Two fixed pins carry the gears of a servo, and each needs a firm foot in a moulded, glass-filled nylon housing. The pins are hardened, 2 mm to m6 (2.002 to 2.008 mm), and are pushed in from above to a set height, which this foot alone must hold. The housing offers a hole 3.46 mm across and 2.2 mm deep, with a small chamfer, and a narrower room for the pin's end below. A turning gear or its shim runs 0.45 mm above the housing's face, and must rub on metal. The pin presses sideways with up to about 120 N when the servo stalls. The servo sells 10,000 a year, so 20,000 pieces are needed.

A 2 mm pin straight in nylon would press on it with 120 / (2 x 2.1) = 29 MPa and work loose with time. A metal bush spreads that over 3.5 mm, which brings it to 16 MPa, and gives the pin a bore that stays at size. Free-cutting brass is quick to turn, knurl and ream.

The shank is 3.5 mm across, 0.04 mm over the hole, and knurled to hold in the plastic. It is 2.1 mm long, so it doesn't touch bottom, and its end tapers to start straight. A flange of 4.2 x 0.4 mm stops it on the housing and serves as the thrust face, 0.05 mm below the gear.

The bore is 1.996 mm, held to 0.002 mm either way, with a 0.3 mm lead-in at the flange. At 1.994 to 1.998 mm it grips every m6 pin by 0.004 to 0.014 mm. A 2.0 mm bore held to H5 allows 2.000 to 2.004 mm, so the smallest pin in the largest bore would be 0.002 mm loose, and nothing would then hold its height. The pressing force should still be watched.

CAD program (FreeCAD, mm):

```python
"""Deck bush."""

import FreeCAD as App
import Part
from FreeCAD import Vector

bush_d = 3.5
bush_length = 2.1
bush_flange = (4.2, 0.4)
bush_lead = 0.3
deck_bush_bore = 1.996  # +-0.002, so that it grips every m6 pin


def half_section(points):
    """A section to revolve about z, from (diameter, z) pairs."""
    corners = [Vector(d / 2, 0, z) for d, z in points]
    return Part.Face(Part.makePolygon([*corners, corners[0]]))


def make_bush(bore):
    """Its origin is under the flange, which is a thrust face with a lead-in for the pin; the shank points to -z, and is knurled."""
    flange_d, flange_t = bush_flange
    outside = [(bush_d - 0.4, -bush_length), (bush_d, 0.3 - bush_length), (bush_d, 0), (flange_d, 0), (flange_d, flange_t)]
    section = half_section([*outside, (bore + 2 * bush_lead, flange_t), (bore, flange_t - bush_lead), (bore, -bush_length)])
    return section.revolve(Vector(0, 0, 0), Vector(0, 0, 1), 360)


def make_deck_bush():
    return make_bush(deck_bush_bore)


result = make_deck_bush()
Part.show(result)
```
